The emergency-stop lead of a wearable machine runs over the wearer's left shoulder and down his back. We need a small keeper that holds it on the vest but lets it slide lengthways as he moves.

The lead is round, 3 mm thick. Three keepers go across a shoulder strap 58 mm wide, and one goes on the flat cloth of the back. Each is fixed to the cloth on both sides of the lead. The load is only the lead's own drag and an occasional tug. It sits under clothing and hands, so nothing hard or sharp. Indoor use. With four per machine we need twelve a year.

A strip of fabric tape does this: soft, flat, and sewn like the rest of a vest. It is 10 mm wide, 1.5 mm thick and about 52 mm long, cut flat on the laser.

The middle stands up in a hump with a 10 mm flat top. Its underside is about 4.1 mm above the cloth, so the 3 mm lead has 1 mm to spare and slides. A 14 mm flat on each side takes the stitching. Once shaped, the loop covers 49 mm, which fits across the 58 mm strap with about 4 mm left at each edge.

The model, in CadQuery:

```python
"""Lead loop."""

from math import cos, radians, sin
import cadquery as cq

WEBBING = 1.5
LOOP_WIDE = 10
HUMP_R, HUMP_ANGLE, HUMP_RUN = 2, 60, 1.6  # inner radius and angle of its bends, and the straight between them
LAP, CROWN = 14, 10


def roll(r):
    """How far a bend of radius r leads along and up."""
    return r * sin(radians(HUMP_ANGLE)), r * (1 - cos(radians(HUMP_ANGLE)))


INNER, OUTER = roll(HUMP_R), roll(HUMP_R + WEBBING)
SLOPE = HUMP_RUN * cos(radians(HUMP_ANGLE)), HUMP_RUN * sin(radians(HUMP_ANGLE))

# one end of the loop, up to the middle of its crown
end = (
    cq.Workplane("XZ")
    .hLine(LAP)
    .tangentArcPoint(OUTER)
    .line(*SLOPE)
    .tangentArcPoint(INNER)
    .hLine(CROWN / 2)
    .vLine(WEBBING)
    .hLine(-CROWN / 2)
    .tangentArcPoint((-OUTER[0], -OUTER[1]))
    .line(-SLOPE[0], -SLOPE[1])
    .tangentArcPoint((-INNER[0], -INNER[1]))
    .hLine(-LAP)
    .close()
    .extrude(LOOP_WIDE / 2, both=True)
)

result = end.mirror(end.faces(">X"), union=True).clean()
```
